A step transformer needs a base that carries its parts and closes both ends. In mm from the middle of the floor's underside: x forward, y left, z up.

- Cover: 207 long, 128.2 wide inside, roof at z 154.1. M4 screws: roof (±97, ±42); sides x ±97 at z 33 and 115, x ±67 at z 6.
- Floor, M4: feet (±82, ±46); 3.8 kg transformer (-47.5 and 31.5, ±47.5).
- Front (y, z): selector's M10 bush (0, 28), with a mark for each of its seven settings, seen from in front off at the lower left (-y) and then six taps clockwise, 45° apart; its 7 x 1.5 anti-turn tab (0, 56); 48 meter barrel (0, 101), three M3 on radius 30, one on top.
- Rear: cord bush 15.9, flats 14 (40, 70); fuse holder 12, flats 11 (-25, 75); M4 earth stud (-48, 135).
- Lifted by the cover at three times its weight; 1.2 N m on the knob.
- Wiring reachable with the cover off. Indoors; 3,000 a year.

The wiring must be reachable with the cover off, so floor, front and rear form one folded U with open sides and top. Flanges 13 mm wide turn inward along its edges and hold the cover's sixteen screws.

The sheet is 0.91 mm DC01 steel, which alone would give an M4 thread 1.3 turns. Drawn collars lengthen it to 2.0 mm, or 2.9 turns. They sit 6 mm from the corners, clear of the bends.

Turret punching and a brake make it without a die of its own. The side flanges stop 1 mm short of each other, so each folds freely. Paint leaves threads and earth points bare.

Flats in the cord and fuse holes keep those parts from turning. The slot for the selector's tab lies 28 mm above the shaft, so 1.2 N m loads it with 1,200 / 28 = 43 N.

In a jerk the transformer pulls on the floor with 3 x 3.8 x 9.81 = 112 N. That is still to be tested.

The part in CadQuery (millimetres):

```python
"""Chassis."""

import math

import cadquery as cq

SIDES = (-1, 1)
M3_CLEAR = 3.4
M4_CLEAR = 4.5

LENGTH, WIDTH, HEIGHT = 207, 130, 155
SHEET, CHASSIS_BEND, FLANGE = 0.91, 1, 13
FEET = [(sx * 82, sy * 46) for sx in SIDES for sy in SIDES]
END_X, SIDE_Y, CHASSIS_H = LENGTH / 2 - 0.5, WIDTH / 2 - SHEET, HEIGHT - SHEET
FLOOR_FLANGE_L, END_FLANGE_L = 2 * (END_X - FLANGE - 1), CHASSIS_H - 6
SPINE_W = 2 * (SIDE_Y - SHEET - CHASSIS_BEND)
SCREW_INSET = 6
SCREW_D = 4
SCREW_COLLAR = 1.1
SCREW_X = END_X - SCREW_INSET
TOP_SCREWS = [(sx * SCREW_X, sy * 42) for sx in SIDES for sy in SIDES]
END_SCREWS = [(sx * SCREW_X, z) for sx in SIDES for z in (33, 115)]
SILL_SCREWS = [(sx * 67, SCREW_INSET) for sx in SIDES]
EI = 114
STACK = 45
LIMB = EI / 6
BOLT_Y = (EI - LIMB) / 2
CORE_X = -8
TAPS = (220, 205, 190, 175, 160, 145)
BRACKET_HOLE = 17
FLOOR_SCREWS = [(CORE_X + sx * (STACK / 2 + BRACKET_HOLE), sy * BOLT_Y) for sx in SIDES for sy in SIDES]
KNOB_Z = 28
STEP = 45
OFF_ANGLE = 225
TAP_ANGLES = [OFF_ANGLE - STEP * (k + 1) for k in range(len(TAPS))]
TICK, TICK_R = (3, 0.8), 19.5
BUSH_D = 10
LID_T = 1.52
LID_TAB_W = 7
LID_TAB_Y = 28
METER_Z = 101
METER_SCREW_R = 30
BARREL_D = 48
CORD_AT = (40, 70)
CORD_HOLE = (15.9, 14)
FUSE_AT = (-25, 75)
FUSE_D = 12
FUSE_FLATS = 11
EARTH_AT = (-48, 135)
FRONT_HOLES = [(0, KNOB_Z, BUSH_D + 0.2), (0, KNOB_Z + LID_TAB_Y, LID_TAB_W + 0.8, LID_T + 0.9), (0, METER_Z, BARREL_D + 0.5)]
FRONT_HOLES += [
    (METER_SCREW_R * math.cos(math.radians(a)), METER_Z + METER_SCREW_R * math.sin(math.radians(a)), M3_CLEAR)
    for a in (90, 210, 330)
]
REAR_HOLES = [(*CORD_AT, *CORD_HOLE), (*FUSE_AT, FUSE_D + 0.3, FUSE_FLATS + 0.3), (*EARTH_AT, M4_CLEAR)]


def loop(plane, width, height, length):
    """A closed band of bent sheet around the middle of the chassis, with those outer sizes."""
    start = cq.Workplane(plane, origin=(0, 0, CHASSIS_H / 2)).workplane(offset=-length / 2)
    bend = SHEET + CHASSIS_BEND
    w, h = width - 2 * bend, height - 2 * bend
    outside = start.rect(w, h).offset2D(bend).extrude(length)
    inside = start.rect(w, h).offset2D(CHASSIS_BEND).extrude(length)
    return outside.cut(inside)


def flatted(at, depth, d, flats=None):
    """A round cutter, with two flats if the hole has to keep a part from turning."""
    cutter = at.circle(d / 2).extrude(depth)
    if flats:
        cutter = cutter.intersect(at.rect(2 * d, flats).extrude(depth))
    return cutter


# floor and ends, with a flange along the top of each end
spine = loop("XZ", 2 * END_X, CHASSIS_H, SPINE_W).cut(
    cq.Workplane("XY", origin=(0, 0, CHASSIS_H)).box(2 * (END_X - FLANGE), WIDTH, FLANGE)
)
# flanges along the floor
sills = loop("YZ", 2 * SIDE_Y, CHASSIS_H, FLOOR_FLANGE_L).cut(
    cq.Workplane("XY", origin=(0, 0, FLANGE)).box(LENGTH, WIDTH, HEIGHT, centered=(True, True, False))
)
# flanges up the ends
posts = loop("XY", 2 * END_X, 2 * SIDE_Y, END_FLANGE_L).cut(
    cq.Workplane("XY").box(2 * (END_X - FLANGE), 2 * WIDTH, 3 * HEIGHT)
)
chassis = spine.union(sills).union(posts)

for s, holes in zip(SIDES, (REAR_HOLES, FRONT_HOLES)):
    for y, z, *size in holes:
        at = cq.Workplane("YZ", origin=(s * END_X, y, z))
        chassis = chassis.cut(flatted(at, -s * 2 * SHEET, *size))

# drawn and tapped collars
collar_l = SHEET + SCREW_COLLAR
screws = [(cq.Workplane("XY", origin=(0, 0, CHASSIS_H)), -collar_l, TOP_SCREWS)]
screws += [(cq.Workplane("XZ", origin=(0, s * SIDE_Y, 0)), s * collar_l, END_SCREWS + SILL_SCREWS) for s in SIDES]
for face, depth, points in screws:
    chassis = chassis.union(face.pushPoints(points).circle((SCREW_D + SHEET) / 2).extrude(depth))
    chassis = chassis.cut(face.pushPoints(points).circle(SCREW_D / 2).extrude(depth))

chassis = chassis.cut(cq.Workplane("XY").pushPoints(FEET + FLOOR_SCREWS).circle(M4_CLEAR / 2).extrude(SHEET))

# a tick for each setting
ticks = (
    cq.Workplane("YZ", origin=(END_X, 0, KNOB_Z))
    .polarArray(TICK_R, TAP_ANGLES[-1], STEP * len(TAPS), len(TAPS) + 1)
    .rect(*TICK)
    .extrude(-0.2)
)
chassis = chassis.cut(ticks)

result = chassis
```
